The left side of a drone's electronics bay needs a cover that keeps grass and fingers off the boards and can be lifted out once the lid is off; 3,000 are needed a year. With x to the left and y aft from the craft's centre, and z set so that the bay's floor is at 22 mm and the lid's underside at 42 mm, 5 mm posts stand at (10, -45), (10, 40) and (12.5, 119.5), the last inside a sleeve that ends at z 40; a soft-mounted board reaches x 20.5 at y ±24.5, z 26 to 28, but only x 18.8 between y ±11, and three 2.6 mm wires leave under each of those corners near y ±31, z 24. A USB-C plug with a 12.35 x 6.5 mm grip enters at y 0, z 35.9, above a second board whose edge is at x 18.5, and two battery straps 25 mm wide pass just under the lid at y 0 and y 79. The floor reaches only x 19 between y ±11. Aft of y 51 it drops to z 13 and carries a video transmitter that reaches x 15 from y 55.5 to 105.5.

Fixing comes free if the posts do it. Three eyes of 5.4 mm bore slide down over the 5 mm posts. The front one rests on the floor, and the other two lie directly under the lid, which holds the panel down without a screw.

The skin is PC-ABS, injection moulded with a 1.6 mm wall, tough enough for knocks. Left solid, the raised patches outside would bring the wall to 2.1 and 2.6 mm, which invites sink marks, so they are hollowed from behind to 1.6 mm. If the inside merely followed the outside, the crease behind the rear hood, near y 32, would thin the wall to 1.05 mm, so it is filled on the inside to 1.6 mm. The steepest slants elsewhere have 1.4 mm. It runs close to the boards and swells into a hood at each board corner, out to x 26, so the soft-mounted board can move. Below the hoods the edge rises to z 26 and lets the motor wires out.

The top edge drops to z 40 over 36 mm of length at each strap. A notch 13 mm wide takes the USB plug, and a ledge behind the wall ties its two sides together. The ledge hangs 0.75 mm below the top of a full-size grip. Close behind the wall it would stop the grip at x 19.4, 0.9 mm outside the board's edge, and leave the plug short of home in a socket flush with that edge. Across the notch the ledge therefore stands back to x 18.2, 0.3 mm inboard of the edge, and the plug goes home. Slits 1.3 mm wide let air through. Eyes and ledge carry draft along x, the way the mould opens. The eyes' bores run across it, along z, and need side cores.

The part in CadQuery (millimetres):

```python
"""Left panel."""

import math
import cadquery as cq

BOTTOM_T = 3
ARM_T = 6
MIDDLE_T = 3
TOP_T = 2
BAY_H = 20
Z_BOTTOM = 10
Z_ARM = Z_BOTTOM + BOTTOM_T
Z_MIDDLE = Z_ARM + ARM_T
Z_BAY = Z_MIDDLE + MIDDLE_T
Z_TOP = Z_BAY + BAY_H
Z_PAD = Z_TOP + TOP_T
FRONT_POST = (10, -45)
REAR_POST = (10, 40)
TAIL_POST = (12.5, 119.5)
PRESS_NUT_FLANGE = 0.8
PANEL_T, PANEL_X = 1.6, 20.8
PANEL_FRONT = [(16, -75)]
PANEL_HOODS = {6: ((26, 23), 32), 27: ((26, 23), 32), 36: ((21.5, 20.5), 30), 49: ((20.1, 19), 28)}  # height: crest, foot
HOOD_MITRE = 0.5  # keeps the wall as thick on the hoods' steep ends as elsewhere
CREASE_MITRE = (0.033, 0.3)  # the same behind the rear hood: the crease runs on along the hood, and the next corner moves aft
PANEL_REAR = [(18.5, 36), (19.5, 52), (19.5, 64), (17, 69), (17, 92), (19.7, 97), (19.7, 109), (18.3, 114), (18.3, 145)]
PANEL_OUTLINE = [(-61, Z_BAY), (-38, Z_BAY), (-35, 26), (-22, 26), (-12, 19.5), (-9.5, 19.5), (-9.5, Z_ARM), (9.5, Z_ARM), (9.5, 19.5), (12, 19.5), (22, 26), (37, 26), (40, Z_BAY),
                 (51, Z_BAY), (51, Z_ARM), (70, Z_ARM), (70, 18.5), (91, 18.5), (91, Z_ARM), (113.5, Z_ARM), (115, 17.5), (119, 20.5), (121, 24.5), (127, 27.5), (132, 27), (136, 31),
                 (136, 39), (133, Z_TOP), (100, Z_TOP), (97, 40), (61, 40), (58, Z_TOP), (21, Z_TOP), (18, 40), (-18, 40), (-21, Z_TOP), (-61, Z_TOP), (-61.5, 39), (-66, 35), (-66, 28.5), (-61.5, 24.5)]
PANEL_RELIEFS = [(1, [(-4.5, 13.6), (4.5, 13.6), (7, 16), (7, 21.5), (4.5, 24.5), (-4.5, 24.5), (-7, 21.5), (-7, 16)]),
                 (0.5, [(97.5, 13.6), (108.5, 13.6), (108.5, 22.5), (105, 21), (97.5, 21)]),
                 (0.5, [(52.5, 13.6), (63.5, 13.6), (63.5, 28.5), (61, 28.5), (55, 23.5), (52.5, 20)])]  # all wide enough to hollow from behind
VENT_W = 1.3
HOOD_VENTS = [[(30.8, 39.6), (28, 35.5)], [(27.4, 39.6), (23.2, 33)]]
ZIGZAG, ZIGZAG_AT = [(-4, -2.4), (-1.6, 0), (1.6, 0), (4, 2.4)], [(55.5, 29.5), (109, 26.5)]
USB_W, USB_H, USB_CORNER = 13, 7, 2  # passes the 12.35 x 6.5 grip of a USB-C plug
LEDGE_X, LEDGE_L, LEDGE_Z = (16.4, 19.4), 22, (38.4, 39.9)
LEDGE_FACE = 18.2  # across the notch: inboard of the board's edge, so that the plug's grip can reach the socket
EYE_T, EYE_D, EYE_BORE = 2, 8.4, 5.4
EYES = [(FRONT_POST, Z_BAY, 15.2), (REAR_POST, Z_TOP - EYE_T, 17.8), (TAIL_POST, Z_TOP - EYE_T, 17.4)]  # post, underside, root
DRAFT = 1
BOARD_T = 1.6
GROMMET_FOOT = 3.5
GROMMET_HEAD = 1.3
GROMMET_H = GROMMET_FOOT + BOARD_T + GROMMET_HEAD
Z_STACK = Z_BAY + PRESS_NUT_FLANGE
Z_FC = Z_STACK + GROMMET_FOOT + GROMMET_H
USB_Z = Z_FC + BOARD_T + 1.6


def stroke(points, width):
    """A slit along a line of points."""
    slit = cq.Sketch()
    for a, b in zip(points, points[1:]):
        middle = ((a[0] + b[0]) / 2, (a[1] + b[1]) / 2, 0)
        angle = math.degrees(math.atan2(b[1] - a[1], b[0] - a[0]))
        slit = slit.push([cq.Location(middle, (0, 0, 1), angle)]).slot(math.dist(a, b), width).reset()
    return slit.clean()


def panel_skin(out=0.0):
    """All that lies inboard of the left panel's outer face, moved out by so much."""
    plans = []
    for z, ((crest_x, crest_y), foot_y) in PANEL_HOODS.items():
        mitre = HOOD_MITRE * out
        hood = [(PANEL_X, 10), (crest_x + mitre / 2, crest_y + mitre / 2), (PANEL_FRONT[0][0], foot_y + mitre)]
        (crest, foot), (aft_x, aft_y) = hood[1:], PANEL_REAR[0]
        run_on, back = (share * out for share in CREASE_MITRE)
        crease = [(foot[0] + run_on * (crest[0] - foot[0]), foot[1] + run_on * (crest[1] - foot[1])), (aft_x, aft_y - back)]
        face = PANEL_FRONT + [(x, -y) for x, y in reversed(hood)] + hood[:-1] + crease + PANEL_REAR[1:]
        corners = [(-10, face[0][1]), *[(x + out, y) for x, y in face], (-10, face[-1][1])]
        plans.append(cq.Wire.makePolygon([cq.Vector(x, y, z) for x, y in corners], close=True))
    return cq.Workplane(obj=cq.Solid.makeLoft(plans, True).clean())


def panel_eye(post, z, root):
    """A drafted eye that slides over a standoff."""
    x, y = post
    blade = (
        cq.Workplane("ZY", origin=(root, y, z + EYE_T / 2))
        .rect(EYE_T, 2 * EYE_D)
        .extrude(EYE_D * 2, taper=0.6)
    )
    bore = cq.Workplane("XY", origin=(x, y, z)).circle(EYE_BORE / 2).extrude(EYE_T)
    return (
        cq.Workplane("XY", origin=(0, 0, z))
        .polyline([(root, y - EYE_D / 2 - 0.3), (root, y + EYE_D / 2 + 0.3), (x - EYE_D / 2, y + EYE_D / 2), (x - EYE_D / 2, y - EYE_D / 2)])
        .close()
        .extrude(EYE_T)
        .edges("|Z and <X")
        .fillet(3.5)
        .cut(bore)
        .intersect(blade)
    )


def usb_notch(depth):
    sill = USB_Z - USB_H / 2
    return (
        cq.Workplane("XY", origin=(LEDGE_FACE, 0, sill))
        .box(depth, USB_W, Z_PAD - sill, centered=(False, True, False))
        .edges("|X and <Z")
        .fillet(USB_CORNER)
    )


def patch_hollow(height, shape, depth):
    """The hollow behind a raised patch, set in so that the wall keeps its thickness at the patch's edge."""
    inset = math.sqrt(PANEL_T ** 2 - (PANEL_T - height) ** 2)
    return cq.Workplane("YZ").polyline(shape).close().offset2D(-inset, "arc").extrude(depth)


def make_left_panel():
    reach = 30
    panel = panel_skin()
    for height, shape in PANEL_RELIEFS:
        patch = cq.Workplane("YZ").polyline(shape).close().extrude(reach)
        panel = panel.union(panel_skin(height).intersect(patch))
    panel = panel.cut(panel_skin(-PANEL_T))
    for height, shape in PANEL_RELIEFS:
        panel = panel.cut(panel_skin(height - PANEL_T).intersect(patch_hollow(height, shape, reach)))

    profile = cq.Workplane("YZ").polyline(PANEL_OUTLINE).close().extrude(reach)
    slits = [[(end * y, z) for y, z in vent] for vent in HOOD_VENTS for end in (1, -1)]
    slits += [[(y + at_y, z + at_z) for y, z in ZIGZAG] for at_y, at_z in ZIGZAG_AT]
    for slit in slits:
        profile = profile.cut(cq.Workplane("YZ").placeSketch(stroke(slit, VENT_W)).extrude(reach))
    panel = panel.intersect(profile)

    ledge = (
        cq.Workplane("ZY", origin=(LEDGE_X[1], 0, sum(LEDGE_Z) / 2))
        .rect(LEDGE_Z[1] - LEDGE_Z[0], LEDGE_L)
        .extrude(LEDGE_X[1] - LEDGE_X[0], taper=DRAFT)
    )
    panel = panel.union(ledge).cut(usb_notch(reach))  # through the wall and the ledge's outer part
    for eye in EYES:
        panel = panel.union(panel_eye(*eye))
    return panel


result = make_left_panel()
```
